A glass lid turns on two hinge bars and must stay at any angle. Each bar needs a fixed pivot standing inward from a 2 mm steel cheek, whose inner face is the datum. The cheek has four 4.5 mm holes on a 14 mm square about the axis.

The bar has a 10.2 mm bore and lies 27 to 30 mm from the datum, with a 1 mm friction washer, 28 mm across, on either side. Then come a 2 mm washer, a disc spring 0.8 mm thick and set to 1.0, and an M6 washer and screw. A hardened 4 × 16 mm pin at 10.2 mm radius, on a bearing midway between two of the cheek's holes, keys the washers and stops the bar at its ends of travel; it should stand out 6.8 mm.

A plastic wall with a 30 mm hole surrounds the pivot. A corner push on the lid puts 29 N m on one stop. Build 400 a year.

The pivot has to stand off the cheek, carry the bar and anchor the stop pin. Turned stainless 303 does all three and needs no coating on its sliding surfaces.

The body is 28 mm across, matching the friction washers and 1 mm clear of the wall's hole, and 26 long, so that its end face backs the first washer. Four M4 threads, 9 mm deep, take the cheek's screws. At 29 N m each carries 29 / 0.0099 / 4 = 730 N sideways.

The journal is 9.9 mm across and 7.8 long. The washers and bar take 7 mm, which leaves 0.8: the M6 washer lands on the journal just as the spring goes flat. Until then the screw sets the friction. Its M6 thread is 12 mm deep.

The pin's hole is 3.98 mm for a press fit, 10.2 deep at 10.2 mm radius. The stop load is 29 / 0.0102 = 2.8 kN, 2.5 mm out from the face: about 1,130 MPa in bending, which only a hardened pin bears. The hole's mouth under this load is to be tested.

The part in OpenSCAD (millimetres):

```openscad
// Pivot stud. Its axis is z, from the cheek's web inward.

$fn = 96;
eps = 0.01;

SHEET = 2;
THICK_SHEET = 3;
HALF_W = 245;
PLAY = 0.05;
BAR_X = 213;
STUD_D = 28;
JOURNAL_D = 10;
STUD_HOLES = 14;
STOP_R = 10.2;
STOP_HOLE = 3.98;
STOP_L = 16;
STOP_OUT = 6.8;
FRICTION_T = 1;
JOURNAL_L = 7.8;
STUD_FACE = HALF_W - SHEET - BAR_X - THICK_SHEET - FRICTION_T;

// A hole upward from the origin.
module drill(d, depth) {
    translate([0, 0, -eps])
        cylinder(d = d, h = depth + eps);
}

// Blind thread, drilled three pitches deeper.
module tap(size, depth, pitch) {
    drill(size, depth);
    drill(size - pitch, depth + 3 * pitch);
}

// Stud and journal, with chamfered edges.
module body() {
    r = STUD_D / 2;
    journal_r = JOURNAL_D / 2 - PLAY;
    top = STUD_FACE + JOURNAL_L;

    rotate_extrude()
        polygon([
            [0, 0],
            [r - 0.4, 0], [r, 0.4],
            [r, STUD_FACE - 0.3], [r - 0.3, STUD_FACE],
            [journal_r, STUD_FACE],
            [journal_r, top - 0.4], [journal_r - 0.4, top],
            [0, top]
        ]);
}

difference() {
    body();

    for (x = [-1, 1], y = [-1, 1])
        translate([x * STUD_HOLES / 2, y * STUD_HOLES / 2, 0])
            tap(4, 9, 0.7);

    translate([0, 0, STUD_FACE + JOURNAL_L])
        mirror([0, 0, 1])
            tap(6, 12, 1);

    translate([-STOP_R, 0, STUD_FACE])
        mirror([0, 0, 1])
            drill(STOP_HOLE, STOP_L - STOP_OUT + 1);
}
```
